Two water valves hang side by side behind a washbasin's cover. This part holds them to the steel back plate. Datum: the midpoint between the valves' axes, on the back plate's front face.

- Valves: axes 42 mm left and right of the datum, rear faces 15 mm in front of the plate.
- Each valve takes two 3.5 mm tapping screws from behind, at 18.5 mm left and below its axis and 18.5 mm right and above it.
- Back plate: two M5 studs, 51 mm left and right, 55 mm up. The plate has a window whose upper edge is 30 mm up; below that there is only the room wall, 3 mm further back.
- Wall anchors sit 168 mm left and right, level with the studs.
- Load: 100 N down, 45 mm in front of the plate, when a fitter tightens the hoses.
- Damp. 1,000 a year.

The studs are above the window and the valves in front of it, so the part is a stepped sheet: a strip on the plate, a step forward, and a face that hangs down behind the valves. Two bends in 1.5 mm stainless 304 make it, with no welding.

It is 137 mm wide, which covers both valves' screws and stays clear of the wall anchors. The fitter's pull makes 100 × 45 = 4,500 N·mm. Across the stud slots 119 mm of sheet is left, so the stress is 4,500 / (119 × 1.5² / 6) = 101 MPa, half of yield.

The stud holes are slots, 9 × 6 mm, which let the pair shift 2 mm sideways to suit the pipework. An M5 nut's face is only about 7 mm across and barely spans the slot: when the bracket hangs on its studs, the slot's lower edge lies 3.5 mm below the stud's axis, just where the nut's face ends. So each nut goes on over a stainless M5 washer, 10 mm across, which overlaps that edge by 5 − 3.5 = 1.5 mm. Four 4.2 mm holes pass the tapping screws. Their heads lie in the space behind the face, so the valves are screwed on before the bracket is hung. It is laser cut, tumbled and passivated.

The part in FreeCAD (millimetres):

```python
"""Valve bracket. x runs right, y back and z up; the brief's datum lies at (370, -3, 730)."""

import FreeCAD as App
import Part
from FreeCAD import Vector

PLATE_T, SKIN_T = 3, 1.5
WINDOW_AT = (370, 657)
VALVE_X, VALVE_Z, VALVE_PITCH, BRACKET_OFFSET, BRACKET_STUD_Z = WINDOW_AT[0], 730, 84, 15, 785
POST = 18.5
STUD_HOLE = 6  # each nut bears on a 10 mm washer
BRACKET_STUDS = [(VALVE_X + dx, BRACKET_STUD_Z) for dx in (-51, 51)]
POSTS = [(x, y) for x in (-POST, POST) for y in (-POST, POST)]
FEET = [POSTS[0], POSTS[3]]


def bends(shape, *corners):
    """Selects the bend edges that run along x through the given (y, z) corners."""
    points = [Vector(VALVE_X, y, z) for y, z in corners]
    return [min(shape.Edges, key=lambda e: e.CenterOfMass.distanceToPoint(p)) for p in points]


def slot(x, z, length, width, depth):
    r, d = width / 2, (length - width) / 2
    a, b = Vector(x - d, 0, z + r), Vector(x + d, 0, z + r)
    c, e = Vector(x + d, 0, z - r), Vector(x - d, 0, z - r)
    outline = Part.Wire([
        Part.LineSegment(a, b).toShape(),
        Part.Arc(b, Vector(x + d + r, 0, z), c).toShape(),
        Part.LineSegment(c, e).toShape(),
        Part.Arc(e, Vector(x - d - r, 0, z), a).toShape(),
    ])
    return Part.Face(outline).extrude(Vector(0, -depth, 0))


t, wall, face = SKIN_T, -PLATE_T, -PLATE_T - BRACKET_OFFSET
top, bottom = BRACKET_STUD_Z + 10, VALVE_Z - POST - 8
shelf_top, shelf_bottom = BRACKET_STUD_Z - 18 + t / 2, BRACKET_STUD_Z - 18 - t / 2

half_width = VALVE_PITCH / 2 + POST + 8
profile = [
    (wall, top), (wall, shelf_bottom), (face + t, shelf_bottom), (face + t, bottom),
    (face, bottom), (face, shelf_top), (wall - t, shelf_top), (wall - t, top),
]
points = [Vector(VALVE_X - half_width, y, z) for y, z in profile]
bracket = Part.Face(Part.makePolygon(points + points[:1])).extrude(Vector(2 * half_width, 0, 0))
bracket = bracket.makeFillet(t, bends(bracket, (wall - t, shelf_top), (face + t, shelf_bottom)))
bracket = bracket.makeFillet(2 * t, bends(bracket, (wall, shelf_bottom), (face, shelf_top)))

slots = [slot(x, z, 9, STUD_HOLE, 30) for x, z in BRACKET_STUDS]
holes = [
    Part.makeCylinder(2.1, 30, Vector(VALVE_X + side * VALVE_PITCH / 2 + x, 0, VALVE_Z + y), Vector(0, -1, 0))
    for side in (-1, 1) for x, y in FEET
]

result = bracket.cut(Part.makeCompound(slots + holes))
Part.show(result)
```
